- Closes the front of a benchtop centrifuge, over mains electronics, and presents the keypad to a standing user.
- Datum: x from the centre plane, y forward from the housing's front edge, z from the bench.
- Housing: 310 wide, z 12 to 214; its top is 1.5 sheet. Spills run over this edge and must stay out.
- Two upright steel tabs, 2 thick, front faces at y 0: slots 6.4 wide, open below, top centres at x ±143, z 143.
- Base sheet: underside at z 10, M4 threads at x 0 and ±143, y −12.
- Keypad: 146 x 59 x 1.3, bonded in flush; its board, 134 x 50, hangs behind it. Keys are pressed with up to 5 N.
- Room in front: 60.
- Must come off from outside for service.
- Wiped with 70% ethanol. 2,000 a year.

The front needs a sloped panel, a sealed top joint and fixings that undo from outside. At 2,000 a year that suits one injection moulding, in flame-retardant ABS because mains lies behind it. Walls are 3 mm, with 1° of draft.

The console leans 32° from upright, so the user looks down onto the keys. The keypad's recess is 1.4 deep and leaves a ledge round the board's opening. Its walls follow the mould's horizontal pull, not the panel's normal, so it is 61 high for a 59 keypad.

A tongue reaches 6 mm under the housing's top, 1 mm below the sheet, which leaves room for a sponge strip against spills.

Two cored bosses take shoulder screws that hook up into the tabs' slots. Three ears reach under the base for M4 screws. Their holes lie across the pull and are drilled afterwards.

The part in CadQuery (millimetres):

```python
"""Fascia. x and z are the brief's; y runs to the rear here, with the housing's front edge at y = -158."""

from math import cos, radians, sin
import cadquery as cq

HALF = 155
SEAM = -158
DECK = 214
SKIN = 1.5
FOOT_H, FLOOR = 10, 12
FACE_Y, BROW_Y, SLOPE, FASCIA_WALL = -174, -164, 32, 3
BAND, CONSOLE, CONSOLE_X = 46, 83, (-27, 138)  # lengths down the slope
BROW = cq.Plane((0, BROW_Y, DECK), (1, 0, 0), (0, -cos(radians(SLOPE)), sin(radians(SLOPE))))
KEYPAD = cq.Location(BROW) * cq.Location((57, -40.5, -1.4))  # the floor of the keypad's recess
KEYPAD_SIZE = (146, 59)
CONTROL_SIZE = (134, 50)
FASCIA_STUDS, FASCIA_SCREWS = [(s * 143, 143) for s in (-1, 1)], [(x, -146) for x in (-143, 0, 143)]  # it hooks up into the steel tabs and is screwed from below
EAR_Z = FOOT_H - FASCIA_WALL
TONGUE_Z, TONGUE_HALF, SEAM_TAPE = DECK - SKIN - 1, HALF - 4, (5, 1.5)  # the seam is lapped and sealed against spills
FRONT = cq.Vector(0, -1, 0)
REAR = cq.Vector(0, 1, 0)


def outline(points):
    """A face through the points; a third number rounds that corner."""
    face = cq.Face.makeFromWires(cq.Wire.makePolygon([cq.Vector(p[0], p[1], 0) for p in points], close=True))
    for p in points:
        if len(p) > 2:
            corner = cq.Vector(p[0], p[1], 0)
            face = face.fillet2D(p[2], [min(face.Vertices(), key=lambda v: (v.Center() - corner).Length)])
    return face


def holes(plane, points, d, depth, taper=0):
    """Round holes from the plane, against its normal."""
    return plane.pushPoints(points).circle(d / 2).extrude(-depth, taper=taper)


def level(z):
    return cq.Workplane("XY", origin=(0, 0, z))


def across(y):
    """The plane at y that looks to the front; its own x and y are x and z."""
    return cq.Workplane("XZ", origin=(0, y, 0))


def recess(width, height, direction):
    """A rounded rectangle on the keypad's floor, drawn out along the direction."""
    x, y = width / 2, height / 2
    face = outline([(-x, -y, 2), (x, -y, 2), (x, y, 2), (-x, y, 2)])
    return cq.Solid.extrudeLinear(face.moved(KEYPAD), direction)


def fascia_body(inset=0):
    """A flat front, and a sloped band that widens into the console."""
    def console(grow, depth):
        left, right, r = CONSOLE_X[0] - grow, CONSOLE_X[1] + grow, 7
        face = outline([(-200, 60), (-200, -BAND - grow), (left, -BAND - grow, r - grow), (left, -CONSOLE - grow, r + grow),
                        (right, -CONSOLE - grow, r + grow), (right, -BAND - grow, r - grow), (200, -BAND - grow), (200, 60)])
        return face.moved(cq.Location(BROW) * cq.Location((0, 0, -depth))).outerWire()

    front = (
        cq.Workplane("XY")
        .box(400, SEAM - FACE_Y - inset, 185, centered=(True, False, False))
        .translate((0, FACE_Y + inset, 0))
    )
    envelope = (
        across(SEAM)
        .center(0, (DECK + FLOOR) / 2)
        .rect(2 * (HALF - inset), DECK - FLOOR - 2 * inset)
        .extrude(60, taper=1)
    )
    loft = cq.Solid.makeLoft([console(-inset, inset), console(2 - inset, inset + 50)], True)
    p = cq.Workplane(obj=loft).union(front).intersect(envelope)
    if not inset:
        p = p.edges().filter(
            lambda e: abs(e.Center().y - FACE_Y) < 0.01 and e.Center().z > 100
        ).fillet(FASCIA_WALL / 2)  # under the overhang
        p = p.edges().filter(
            lambda e: abs(e.Center().x) > HALF - 2 and abs(e.Center().y - FACE_Y) < 0.01 and e.Length() > 50
        ).fillet(3)
        p = p.faces(cq.selectors.ParallelDirSelector(BROW.zDir)).edges().fillet(2)
    return p


def fascia_tongue():
    tip = SEAM + SEAM_TAPE[0] + 1
    section = [(BROW_Y, TONGUE_Z), (SEAM, TONGUE_Z), (tip, TONGUE_Z - 0.1), (tip, TONGUE_Z - 1.8), (BROW_Y - 1, TONGUE_Z - 2)]
    return cq.Workplane("YZ").polyline(section).close().extrude(TONGUE_HALF + 1.5, both=True)


def fascia_hollow():
    """The room behind the fascia. Its corners are rounded with half the wall."""
    def is_corner(e):
        c = e.Center()
        at_side = abs(c.x) > HALF - FASCIA_WALL - 1
        at_bottom = c.z < FLOOR + FASCIA_WALL + 5
        on_slope = abs(BROW.toLocalCoords(c).z + FASCIA_WALL) < 0.01
        return c.y < SEAM - 1 and (at_side or at_bottom or on_slope)

    return fascia_body(FASCIA_WALL).cut(fascia_tongue()).edges().filter(is_corner).fillet(FASCIA_WALL / 2)


drilled = True

deep = 1 / cos(radians(SLOPE))
p = fascia_body().cut(fascia_hollow()).union(fascia_tongue())

# ears reach down, then back under the base
ear_h = FLOOR + 1 - EAR_Z
p = p.union(
    across(SEAM)
    .pushPoints([(x, EAR_Z + ear_h / 2) for x, _ in FASCIA_SCREWS])
    .rect(16, ear_h)
    .extrude(FASCIA_WALL, taper=1)
)
p = p.union(
    across(SEAM)
    .pushPoints([(x, EAR_Z + FASCIA_WALL / 2) for x, _ in FASCIA_SCREWS])
    .rect(16, FASCIA_WALL)
    .extrude(-19, taper=0.6)
)
p = p.edges("|X").filter(
    lambda e: abs(e.Center().y - SEAM) + abs(e.Center().z - FOOT_H) < 0.01
).fillet(FASCIA_WALL / 2)
if drilled:
    p = p.cut(holes(level(FOOT_H), FASCIA_SCREWS, 4.5, FASCIA_WALL))

p = p.cut(recess(KEYPAD_SIZE[0] + 0.6, KEYPAD_SIZE[1] + 2, FRONT * (2 * deep)))
p = p.cut(recess(CONTROL_SIZE[0] + 3, CONTROL_SIZE[1] + 3, REAR * (2 * deep)))

p = p.union(
    across(FACE_Y + FASCIA_WALL)
    .pushPoints(FASCIA_STUDS)
    .circle(4.4)
    .extrude(FACE_Y + FASCIA_WALL - SEAM, taper=1)
)
p = p.cut(holes(across(FACE_Y + FASCIA_WALL), FASCIA_STUDS, 3.1, 15, taper=-0.5))

result = p
```
